Single-use pipette tip, 1250 µL, no filter, 28.8 million a year.

Upper end: a pipette cone, 6.8 mm across at its end and widening 0.07 mm per mm, is pressed in 9 mm deep with up to 45 N. It must seal, and the pipette's ejector then pushes on the tip's top edge.

Storage: the tip hangs in a 7.9 mm hole with a square edge, which carries the pressing load. Neighbours hang 9 mm away. From the hole's top face there is 77 mm of room below and 30 mm above.

Lower end: it must reach the bottom of wells 42 mm deep and 8.2 mm across. A full draw may not wet the cone. Users want marks at 200, 500 and 1000 µL.

It touches samples, is irradiated, and may be autoclaved at 121 °C.

With a 7.6 mm body to pass the hole, the bore reaches 6.2 mm at the shoulder, and 1250 µL stands about 77 mm high. At 102.1 mm long, the tip keeps some 15 mm of air under the cone.

Sealing happens on two rings, 5 and 7.5 mm down, which the cone stretches by 0.03 mm. The bore round them is 0.1 mm wider, so nothing else rubs.

Eight ribs, 8.5 mm across, rest on the hole's edge. They bear on 2.9 mm², so 45 N gives 16 MPa. A full collar that wide would be 1.15 mm thick there; the ribs keep the wall at 0.7 mm, which cools faster, and at 28.8 million a year that counts.

Medical PP is injection moulded and gated at the mouth's rim, clear of the rings. The marks are sloping steps of 0.15 mm in diameter, without undercut.

The model, in CadQuery:

```python
"""Tip, point down, with z = 0 at its point; the top face of the hole it hangs in is at SHOULDER_H."""

from math import pi, radians, tan
import cadquery as cq

WALL = 1.2
TIP_L, COLLAR_H = 102.1, 28.5
SHOULDER_H = TIP_L - COLLAR_H
POINT_D, KNEE_H, KNEE_D, BODY_D, NECK_D, COLLAR_D, BAND_L = 1.3, 25, 5.2, 7.6, 8.2, 8.6, 4
ORIFICE_D, KNEE_BORE, BODY_BORE = 0.7, 4, 6.2
MOUTH_D = 7.4
SOCKET_L = 13
SOCKET_TAPER = 0.07
SEAL_DEPTHS, SEAL_W, RELIEF = (5, 7.5), 1, 0.1  # two sealing rings lie on that taper, and the bore round them is relieved
LEAD_D, LEAD_H = 7.8, 0.5
SOCKET = [(LEAD_H, RELIEF), *[point for at in SEAL_DEPTHS for point in ((at - SEAL_W / 2, RELIEF), (at, 0), (at + SEAL_W / 2, RELIEF))], (SOCKET_L, RELIEF)]
TIP_BORE = [(ORIFICE_D, 0), (KNEE_BORE, KNEE_H), (BODY_BORE, SHOULDER_H),
            *[(MOUTH_D - SOCKET_TAPER * depth + relief, TIP_L - depth) for depth, relief in SOCKET[::-1]], (LEAD_D, TIP_L)]
FINS, FIN_D, FIN_W = 8, 8.5, (1.2, 1.65)
MARKS_UL, MARK_STEP = (200, 500, 1000), 0.15  # graduation rings, as sloping steps in the diameter


def lean(height, angle=1):
    return height * tan(radians(angle))


def fin(root, end, root_size, end_size):
    """A tapering rib between two level rectangles."""
    return (
        cq.Workplane("XY", origin=root)
        .rect(*root_size)
        .workplane(offset=end[2] - root[2])
        .center(end[0] - root[0], end[1] - root[1])
        .rect(*end_size)
        .loft(ruled=True)
    )


def level(microlitres):
    """How high that volume stands in a tip."""
    in_cone = pi / 12 * KNEE_H * (ORIFICE_D ** 2 + ORIFICE_D * KNEE_BORE + KNEE_BORE ** 2)
    taper = (BODY_BORE - KNEE_BORE) / (SHOULDER_H - KNEE_H)
    return KNEE_H + ((KNEE_BORE ** 3 + 12 / pi * taper * (microlitres - in_cone)) ** (1 / 3) - KNEE_BORE) / taper


taper, band = (BODY_D - KNEE_D - len(MARKS_UL) * MARK_STEP) / (SHOULDER_H - KNEE_H), TIP_L - BAND_L
band_d = COLLAR_D - 2 * lean(BAND_L, 0.5)
marks = [(KNEE_D + taper * (level(v) - KNEE_H) + (k + step) * MARK_STEP, level(v) + step * MARK_STEP) for k, v in enumerate(MARKS_UL) for step in (0, 1)]
outside = [(POINT_D, 0), (KNEE_D, KNEE_H), *marks, (BODY_D, SHOULDER_H), (NECK_D, band), (band_d, band), (COLLAR_D, TIP_L)]

envelope = cq.Solid.makeCone(
    FIN_D / 2, band_d / 2, band - SHOULDER_H, pnt=cq.Vector(0, 0, SHOULDER_H)
).rotate(cq.Vector(0, 0, 0), cq.Vector(0, 0, 1), 180)
rib = fin(
    (BODY_D / 2 + 0.3, 0, SHOULDER_H), (NECK_D / 2 + 0.3, 0, band), *[(WALL, w) for w in FIN_W]
).intersect(cq.Workplane(obj=envelope))

tip = (
    cq.Workplane("XZ")
    .polyline([(d / 2, z) for d, z in outside + TIP_BORE[::-1]])
    .close()
    .revolve(360, (0, 0, 0), (0, 1, 0))
)
for k in range(FINS):  # the ribs' lower ends rest on the hole's edge
    tip = tip.union(rib.rotate((0, 0, 0), (0, 0, 1), (k + 0.5) * 360 / FINS))

result = tip
```
